Each outer and inner toe of a toy dinosaur's feet ends in a claw, a separate piece in another colour. Children handle it, so it must be neither sharp nor hard.

Datum: the toe's end face on the floor, x rearward, z up.

- The toe is at least 13.5 mm wide, and reaches from z = 1.5 to at least z = 12. Its end wall is 2.5 mm thick and leans back by 0.6°.
- The wall has a notch 4.6 mm wide, open at the bottom and 4.55 mm high, so that its top lies at z = 6.05. The toe is hollow behind it.
- A sole is fitted afterwards. Its top lies at z = 1.5 and it ends 0.3 mm behind the toe's end face.
- The claw must not touch the floor.
- It must stay on under a 70 N pull.
- 1,200,000 a year.

A pull of 70 N should not rest on glue alone. The claw therefore has a T-shaped root that slides up into the notch from below, and the sole then shuts it in. The neck is 4.5 mm wide. The flange behind the wall is 7.6 mm wide and 4 mm thick, so it overlaps the notch by 1.5 mm on each side. Over the root's 4.5 mm of height that makes 70 / (2 × 1.5 × 4.5) = 5 MPa.

That is only the pressure on the wall. Each side of the flange also bends, under 35 N that act 0.8 mm from the neck. In a flange 1.8 mm thick that would make 35 × 0.8 / (4.5 × 1.8² / 6) = 11.5 MPa. Soft PVC breaks at 10 to 20 MPa and gives long before that, so such a flange could fold and slip out through the notch, and the 70 N would then rest on the cement alone. At 4 mm the bending is 35 × 0.8 / (4.5 × 4² / 6) = 2.3 MPa.

The rear 2.2 mm of the flange are only 6.6 mm wide, to clear the side of the inner toe, which runs slightly askew to its claw. That leaves an edge 1.8 mm thick and 0.5 mm wide on each side. It takes a third of the 35 N, and bends at 11.7 × 0.25 / (4.5 × 1.8² / 6) = 1.2 MPa.

Soft PVC gives under a finger, and takes solvent cement as a second hold. The claw is 13 mm long, 12 mm wide and 10.5 mm high, a little narrower than its toe, and its tip is blunt, about 1.2 mm across. It starts 0.6 mm above the floor.

It is moulded hollow from below with 1.9 mm walls, which avoids a thick lump that would sink. Only the root is solid, and the toe hides what sinks there. The root is cut off at z = 1.5 to let the sole pass under it. Three shallow grooves run along the top.

CAD program (CadQuery, mm):

```python
"""Small claw."""

import math
import cadquery as cq

WALL = 2.2
PLAY = 0.1
DRAFT = 0.6
SKIN_DRAFT = 3
CLAW_SHAPE = [(0, 1, 1), (0.4, 0.94, 0.9), (0.75, 0.62, 0.58), (0.93, 0.3, 0.28), (1, 0.1, 0.1)]  # shares of length, width and height
SMALL_CLAW = (13, 12, 10.5)
CLAW_Z = 0.6
CLAW_WALL = 1.9
SOLE_T = 1.5
CLAW_NECK, CLAW_FLANGE, CLAW_ROOT_Z = 4.4, (1.8, 7.6), 6  # a T behind each claw stands in a notch of its toe, and the sole shuts it in
CLAW_BACKING = (2.7, 6.6)  # makes the flange 4 thick, so that it can't fold out of the notch; 0.5 of it lies in the flange, and it is narrower to clear the toe's side


def running(steps):
    """The running total of the steps, from 0."""
    marks = [0]
    for step in steps:
        marks.append(marks[-1] + step)
    return marks


def eased(rows, step):
    """Rows at even steps, on curves that pass through the given ones and never overshoot them."""
    gaps = [max(math.dist(a[:2], b[:2]), math.dist(a[2:4], b[2:4]), abs(a[4] - b[4])) for a, b in zip(rows, rows[1:])]
    rates = [[(v - u) / h for u, v in zip(a, b)] for a, b, h in zip(rows, rows[1:], gaps)]
    slopes = [rates[0], *([2 * p * q / (p + q) if p * q > 0 else 0 for p, q in zip(a, b)] for a, b in zip(rates, rates[1:])), rates[-1]]
    marks, count, out = running(gaps), round(sum(gaps) / step), []
    for i in range(count + 1):
        s = i * marks[-1] / count
        k = min(sum(mark <= s for mark in marks), len(gaps)) - 1
        t, h = (s - marks[k]) / gaps[k], gaps[k]
        out.append([(1 + 2 * t) * (1 - t) ** 2 * a + t * (1 - t) ** 2 * h * p + t * t * (3 - 2 * t) * b + t * t * (t - 1) * h * q for a, b, p, q in zip(rows[k], rows[k + 1], slopes[k], slopes[k + 1])])
    return out


def arch(rib, count):
    """Evenly spaced points (along the rib, above it) of its section, which leans in from both feet by the skin's draft."""
    length, (height, crest, *fullness) = math.dist(rib[:2], rib[2:4]), rib[4:]
    fine = []
    for k in range(121):
        turn = math.pi * (1 - math.cos(math.pi * k / 120)) / 2
        power, reach = 2 / fullness[k > 60], length * (1 - crest if k > 60 else -crest)
        rise = abs(math.sin(turn)) ** power if 0 < k < 120 else 0
        lean = min(math.tan(math.radians(SKIN_DRAFT)) * height / abs(reach), 0.4)
        fine.append(complex(length * crest + reach * (1 - lean * rise) * abs(math.cos(turn)) ** power, height * rise))
    run = running(abs(q - p) for p, q in zip(fine, fine[1:]))
    out = [fine[0]]
    for k in range(1, count - 1):
        s = run[-1] * k / (count - 1)
        i = sum(mark <= s for mark in run) - 1
        out.append(fine[i] + (fine[i + 1] - fine[i]) * (s - run[i]) / (run[i + 1] - run[i]))
    return [*out, fine[-1]]


def swell(strokes, at):
    """How far the strokes lift the skin at a place. A stroke is a line of (u, v, radius, lift)."""
    total = 0
    for stroke in strokes:
        lifts = []
        for p, q in zip(stroke, stroke[1:]):
            a, way = complex(*p[:2]), complex(*q[:2]) - complex(*p[:2])
            t = min(max(((at - a) / way).real, 0), 1)
            lifts.append((p[3] + (q[3] - p[3]) * t) * math.exp(-(abs(at - a - way * t) / (p[2] + (q[2] - p[2]) * t)) ** 2))
        total += max(lifts, key=abs)
    return total


def normals(net):
    """The outward normal at each point of a net of sections."""
    rows, last = [], len(net[0]) - 1
    for k, row in enumerate(net):
        before, after = net[max(k - 1, 0)], net[min(k + 1, len(net) - 1)]
        rows.append([(after[i] - before[i]).cross(row[i + 1] - row[i - 1] if 0 < i < last else cq.Vector(0, 0, -1 if i else 1)).normalized() for i in range(last + 1)])
    way = math.copysign(1, rows[len(net) // 2][last // 2].z)
    return [[n * way for n in row] for row in rows]


def squared(row, outward):
    """An end section, laid flat in a plane that leans in from its feet."""
    across = (row[-1] - row[0]).cross(cq.Vector(0, 0, 1)).normalized()
    across = across * math.copysign(1, across.dot(outward))
    return [p - across * ((p - row[0]).dot(across) + math.tan(math.radians(DRAFT)) * p.z) for p in row]


def steadied(line):
    """One more point close to each end of a line keeps a spline from swinging there."""
    return [line[0], line[0] * 0.95 + line[1] * 0.05, *line[1:-1], line[-1] * 0.95 + line[-2] * 0.05, line[-1]]


def sculpt(ribs, wall=0, strokes=(), step=3, points=25):
    """A smooth half body on the XY plane, through ribs (u0, v0, u1, v1, height, where the crest lies along the rib, fullness before it, fullness after it).
    With wall it is the room inside: that reaches 0.5 behind the plane."""
    net = []
    for rib in eased(ribs, step):
        foot, along = complex(*rib[:2]), complex(rib[2] - rib[0], rib[3] - rib[1]) / math.dist(rib[:2], rib[2:4])
        if not wall or rib[4] > wall + 1.5:
            places = [(foot + along * spot.real, spot.imag) for spot in arch(rib, points)]
            net.append([cq.Vector(at.real, at.imag, h + swell(strokes, at) * min(1.5 * h / rib[4], 1) ** 2) for at, h in places])

    if wall:
        net = [[p - n * wall for p, n in zip(row, ways)] for row, ways in zip(net, normals(net))]
        net = [[cq.Vector(row[0].x, row[0].y, -0.5), *row[1:-1], cq.Vector(row[-1].x, row[-1].y, -0.5)] for row in net]
    for end, inner in ((0, 1), (-1, -2)):
        net[end] = squared(net[end], (net[end][points // 2] - net[inner][points // 2]).normalized())
    net = list(zip(*(steadied(line) for line in zip(*map(steadied, net)))))
    skin = cq.Face.makeSplineApprox(net, tol=0, minDeg=3, maxDeg=3)  # a bicubic surface through every point
    rims = sorted(skin.Edges(), key=lambda e: e.positionAt(0.5).z)
    chords = [cq.Edge.makeLine(e.startPoint(), e.endPoint()) for e in rims[2:]]
    loops = [[*rims[:2], *chords], *([e, c] for e, c in zip(rims[2:], chords))]
    flats = [cq.Face.makeFromWires(cq.Wire.assembleEdges(loop)) for loop in loops]
    return cq.Workplane(obj=cq.Solid.makeSolid(cq.Shell.makeShell([skin, *flats])).fix())


TOE_WALL = WALL + 0.3  # of the toes' ends, which lean back by the draft


def claw_body(size, wall=0):
    length, width, height = size
    ribs = [(-a * length, -b * width / 2, -a * length, b * width / 2, c * height, 0.5, 2.2, 2.2) for a, b, c in CLAW_SHAPE]
    grooves = [[(0, k * width, 0.05 * width, -0.45), (-0.85 * length, 0.45 * k * width, 0.05 * width, -0.1)] for k in (-0.27, 0, 0.27)]
    body = sculpt(ribs, wall=wall, strokes=() if wall else grooves, step=1.5, points=17 if wall else 33)
    return body.translate((0, 0, CLAW_Z))


def claw_form(size):
    flange = TOE_WALL + 2 * PLAY + CLAW_FLANGE[0] / 2
    backing = flange + (CLAW_FLANGE[0] + CLAW_BACKING[0]) / 2 - 0.5
    form = claw_body(size)
    for x, sizes in ((flange / 2 - 0.5, (flange + 1, CLAW_NECK + PLAY)), (flange, CLAW_FLANGE), (backing, CLAW_BACKING)):
        form = form.union(cq.Workplane("XY", origin=(x, 0, CLAW_Z)).rect(*sizes).extrude(CLAW_ROOT_Z - CLAW_Z, taper=DRAFT))
    return form


def claw_room(size):
    back_wall = (
        cq.Workplane("XY")
        .box(6, 40, 40, centered=(False, True, False))
        .translate((0, 0, -2))
        .rotate((0, 0, 0), (0, 1, 0), -DRAFT)
        .translate((-CLAW_WALL, 0, 0))
    )
    sole = cq.Workplane("XY").box(12, 12, SOLE_T, centered=(False, True, False))
    return (
        claw_body(size, CLAW_WALL)
        .cut(back_wall)
        .union(sole)  # the sole runs under its root
    )


form = claw_form(SMALL_CLAW)
room = claw_room(SMALL_CLAW)

result = form.cut(room)
```
